The last gear stage of a prosthetic elbow must hold a load with the motor off. Design its worm; two are needed a year.

1. It drives a bronze wheel of 42 teeth, module 0.8, cut for a right-hand worm, at a ratio of 42:1. The axes are 21.8 mm apart.
2. It turns with a 3.96 mm shaft that passes right through it and brings up to 0.55 N m.
3. The datum is the plane through the wheel's axis, square to the worm. Two thrust bearings, 6 mm bore and 12 mm outside, present their faces at 8.5 mm on either side. The walls behind them are at 13 mm on the shaft's driven side and 13.5 mm on the other.
4. The locked elbow pushes along the axis with 1,070 N, either way.
5. It runs in grease at up to about 520 rpm, and must not be driven backwards by the wheel.

The axes settle the diameter: 2 x 21.8 less the wheel's 33.6 leaves a 10 mm pitch diameter. A ratio of 42:1 means a single start, so the lead angle is atan(0.8/10) = 4.6°, and the worm holds while friction exceeds about 0.075.

I turn it from 42CrMo4 and cut the thread in the same chucking as the bore, so the two run true. It is then hardened, with ground seats and polished flanks, because it slides on bronze all its life.

The thread is 12 mm long. On each side a 7.4 mm hub reaches the bearing. The hub is smaller than the 8 mm thread root, so the tool runs out freely. Its shoulder carries 1,070 N on 14.7 mm², or 73 MPa. Spigots of 5.98 mm centre the bearings and stop 0.3 mm short of the walls.

A 1.5 mm cross hole through the driven-side hub pins the worm to its shaft, clear of the thread.

The model, in CadQuery:

```python
"""Elbow worm."""

import math
import cadquery as cq

TIGHT = 0.02
ELBOW_MODULE = 0.8
ELBOW_WORM_D = 10
WORM_HALF, WORM_HUB, WORM_HUB_D, WORM_SHAFT_D, WORM_PIN_Z = 6, 2.5, 7.4, 4, -7.2
THRUST_BORE = 6
THRUST_H = 4.5
SHIM_T = 0.5
FRAME_REAR, FRAME_FRONT = -WORM_HALF - WORM_HUB - THRUST_H, WORM_HALF + WORM_HUB + THRUST_H + SHIM_T  # the inner faces of the gear frame's walls


def backlash(module):
    return round(0.06 * module, 2)


def worm_groove(body, module, worm_d, half_length):
    """Cuts a right-hand single start whose groove crosses +x at z = 0."""
    lead, slope = math.pi * module, math.tan(math.radians(20))
    half = lambda r: lead / 4 + backlash(module) / 2 + (r - worm_d / 2) * slope
    root, out = worm_d / 2 - 1.25 * module, worm_d / 2 + 1.2 * module
    helix = cq.Workplane(obj=cq.Wire.makeHelix(lead, lead, worm_d / 2))
    turn = (
        cq.Workplane("XZ")
        .polyline([(root, -half(root)), (out, -half(out)), (out, half(out)), (root, half(root))])
        .close()
        .sweep(helix, isFrenet=True)
    )
    count = math.ceil(half_length / lead + 0.5)
    for k in range(-count, count):
        body = body.cut(turn.translate((0, 0, k * lead)), clean=False)
    return body


def worm_blank(module, worm_d, half, end_d):
    tip = worm_d / 2 + module
    return [(end_d / 2, half), (tip, half - tip + end_d / 2), (tip, tip - end_d / 2 - half), (end_d / 2, -half)]


def worm_end(s, wall):
    """From the thread's end outward: the hub, and the spigot that carries a thrust bearing."""
    shoulder, end, spigot = s * (WORM_HALF + WORM_HUB), wall - s * 0.3, (THRUST_BORE - TIGHT) / 2
    return [(WORM_HUB_D / 2, shoulder), (spigot, shoulder), (spigot, end - s * 0.2), (spigot - 0.2, end), (WORM_SHAFT_D / 2 + 0.2, end), (WORM_SHAFT_D / 2, end - s * 0.2)]


ELBOW_WORM_PROFILE = worm_end(1, FRAME_FRONT)[::-1] + worm_blank(ELBOW_MODULE, ELBOW_WORM_D, WORM_HALF, WORM_HUB_D) + worm_end(-1, FRAME_REAR)

worm = cq.Workplane("XZ").polyline(ELBOW_WORM_PROFILE).close().revolve(360, (0, 0, 0), (0, 1, 0))
worm = worm_groove(worm, ELBOW_MODULE, ELBOW_WORM_D, WORM_HALF)
pin_hole = cq.Workplane("XZ", origin=(0, WORM_HUB_D, WORM_PIN_Z)).circle(1.5 / 2).extrude(2 * WORM_HUB_D)

result = worm.cut(pin_hole)
```
